- Job: the ring-side half of a universal joint at each end of a bone fixator's struts. It swivels on the ring with its bolt.
- Datum: the joint centre, where two pins cross.
- Bolt: its 6.96 mm shoulder seats 13 mm from the centre. An M6 × 1 thread reaches 6.7 mm further towards the centre. Clamp force is 4.6 kN.
- Pin through the centre, square to the bolt: 3.49 mm diameter, 11.4 mm long. It turns in this part.
- Block on that pin: a 5.95 mm cube.
- Opposite fork: sweeps a ball of 6 mm radius about the centre. Its gap is 6.05 mm wide, and this part's arms must pass through it.
- Strut load: 355 N at the centre, 59° off the bolt axis, so 4.0 N m at the seat. Lightly loaded struts lean up to 67°.
- A 10 mm spanner must hold the part during tightening.
- Sweat and disinfectant. 4,800 a year.

The bolt's seat settles the material. Between the 6 mm thread and the 6.96 mm shoulder lie only 9.8 mm², so 4.6 kN presses at 470 MPa. The strut's 4.0 N m of tilt adds 270 MPa at one edge, which makes 740 MPa there. Stainless 17-4PH aged to H1025 yields at about 1,000 MPa and resists sweat.

The part is turned from bar with a ball end of 6 mm radius, then the ears and gap are milled. The gap is 6.05 mm, 0.1 mm wider than the block. Its floor lies 6.2 mm from the centre. That clears the other fork's sweep by 0.2 mm and leaves 6.8 mm of thread for the 6.7 mm shank.

The ears are 5.8 mm wide at their round tips, to pass the opposite gap. Behind the tips they neck to 4.2 mm, so the joint bends further before the ears touch. The bores are 3.52 mm, a 0.03 mm running fit. Gap and bores are ground after ageing. Two flats 10 mm apart and about 5.5 mm long take the spanner.

CAD program (CadQuery, mm):

```python
"""Ring fork."""

import math
import cadquery as cq

FORK_D, FORK_GAP, CROTCH = 12, 6.05, 6.2
EAR_R, NECK_R, NECK_Z = 2.9, 4.5, 3.3
JOINT_H = 13
EDGE = 0.3
EAR_LEAD = 0.4
FORK_AF = 10  # flats on the open sides of a ring fork: a 10 mm spanner holds it there while its bolt is tightened
LARGE_HOLE = 3.52
BOLT_M = 6


def lead_in(diameter, edge=EDGE):
    """The sizes of a hole whose mouth is chamfered."""
    return {"diameter": diameter, "cskDiameter": diameter + 2 * edge, "cskAngle": 90}


def ear_points():
    """One flank of a fork's ear, as (x, z): where tip and neck meet, and where it leaves the fork."""
    x = math.sqrt((EAR_R + NECK_R) ** 2 - NECK_Z**2)
    share = EAR_R / (EAR_R + NECK_R)
    return (x * share, NECK_Z * share), (x, NECK_Z + NECK_R)


def ear_waste(diameter):
    """What is milled from both flanks of a fork; the joint centre is the origin and the shank points to +z."""
    (meet_x, meet_z), (leave_x, leave_z) = ear_points()
    return (
        cq.Workplane("XZ")
        .moveTo(-leave_x, leave_z)
        .radiusArc((-meet_x, meet_z), NECK_R)
        .threePointArc((0, -EAR_R), (meet_x, meet_z))
        .radiusArc((leave_x, leave_z), NECK_R)
        .lineTo(leave_x, -FORK_D)
        .lineTo(-leave_x, -FORK_D)
        .close()
        .extrude(diameter, both=True)
    )


def fork_blank(diameter, *shank):
    """A ball-ended turning; shank lists the (radius, z) points of the rest."""
    return (
        cq.Workplane("XZ")
        .moveTo(0, -diameter / 2)
        .radiusArc((diameter / 2, 0), -diameter / 2)
        .polyline([*shank, (0, shank[-1][1])], includeCurrent=True)
        .close()
        .revolve(360, (0, 0), (0, 1))
    )


def make_fork(diameter, shank, pin_hole, crotch=CROTCH):
    """Two necked ears on a turned shank, with their pin along y."""
    gap = (
        cq.Workplane("XY", origin=(0, 0, crotch - 2 * diameter))
        .box(2 * diameter, FORK_GAP, 2 * diameter, centered=(True, True, False))
    )
    mouth = FORK_GAP / 2 + EDGE
    gap_lead = (
        cq.Workplane("YZ")
        .polyline([(-mouth, -EAR_R), (mouth, -EAR_R), (0, mouth - EAR_R)])
        .close()
        .extrude(diameter, both=True)
    )
    fork = fork_blank(diameter, *shank).cut(ear_waste(diameter)).cut(gap).cut(gap_lead)
    for side in (
        cq.Workplane("XZ", origin=(0, -diameter / 2, 0)),
        cq.Workplane("ZX", origin=(0, diameter / 2, 0)),
    ):
        fork = fork.copyWorkplane(side).cskHole(**lead_in(pin_hole, EAR_LEAD), depth=diameter / 2)
    return fork


r = FORK_D / 2
blank = make_fork(FORK_D, [(r, JOINT_H - EDGE), (r - EDGE, JOINT_H)], LARGE_HOLE)
fork = (
    blank
    .intersect(cq.Workplane("XY").box(FORK_AF, 2 * FORK_D, 3 * JOINT_H))
    .cut(cq.Workplane("XY").circle(BOLT_M / 2).extrude(2 * JOINT_H, both=True))
)

result = fork
```
